- Keeps a toothed belt from running off one side of an aluminium pulley. The pulley's other side has its own flange.
- It sits on a spigot 22.07 mm across and 2 mm long, with a 10 mm bore inside, and butts against the ends of the teeth.
- The belt's back runs at 33.7 mm across.
- A locknut turns with the same shaft 2 mm beyond the spigot's end.
- There is room for 45 mm across.
- Load: only the belt's light sideways push, at up to 1320 rpm. It is never taken off.
- 300 a year.

A separate ring leaves the teeth open to the cutter at one end, and then closes that side. The push on it is small, so an interference fit holds it without screws.

The bore is 22.00 on a 22.07 spigot. Between two aluminium parts of these sizes that gives about 59 MPa of pressure and 130 MPa of hoop stress at the ring's bore, well under the 240 of 6061-T6. Using the pulley's own metal also keeps the grip the same when it warms up. The same squeeze closes the pulley's 10 mm bore by up to 0.02 mm at this end, enough to jam it on its shaft. So the pulley's designer is asked to leave that bore at 9.8 mm, and to have it reamed to 10 H7, and then its keyway cut, only after the ring is pressed on.

At 36 mm across it stands 1.15 mm above the belt's back, enough to catch the whole edge. It is 2 mm thick, level with the spigot's end, so the gap to the locknut stays open. It is turned, bored and parted from bar, then tumbled to take off the burr that would cut the belt.

The model, in build123d:

```python
"""Pulley flange."""

from build123d import *

FLANGE_D = 36
FLANGE_T = 2
FLANGE_BORE = 22  # pressed on a 22.07 spigot before the pulley's own bore is reamed


def outline(corners):
    """A sketch through corners (u, v), or (u, v, radius) where one is rounded."""
    with BuildSketch() as sketch:
        Polygon(*[c[:2] for c in corners], align=None)
        for radius in sorted({c[2] for c in corners if len(c) > 2}):
            spots = [Vector(c[:2]) for c in corners if c[2:] == (radius,)]
            fillet([v for v in sketch.vertices() if any((Vector(v) - s).length < 1e-6 for s in spots)], radius)
    return sketch.sketch


def span(u0, u1, v0, v1, radius=0):
    """The corners of a rectangle."""
    return [(u, v, radius) if radius else (u, v) for u, v in ((u0, v0), (u1, v0), (u1, v1), (u0, v1))]


corners = span(FLANGE_BORE / 2, FLANGE_D / 2, 0, FLANGE_T)

with BuildPart() as part:
    revolve(Plane.XZ * outline(corners), Axis.Z)

result = part.part
```
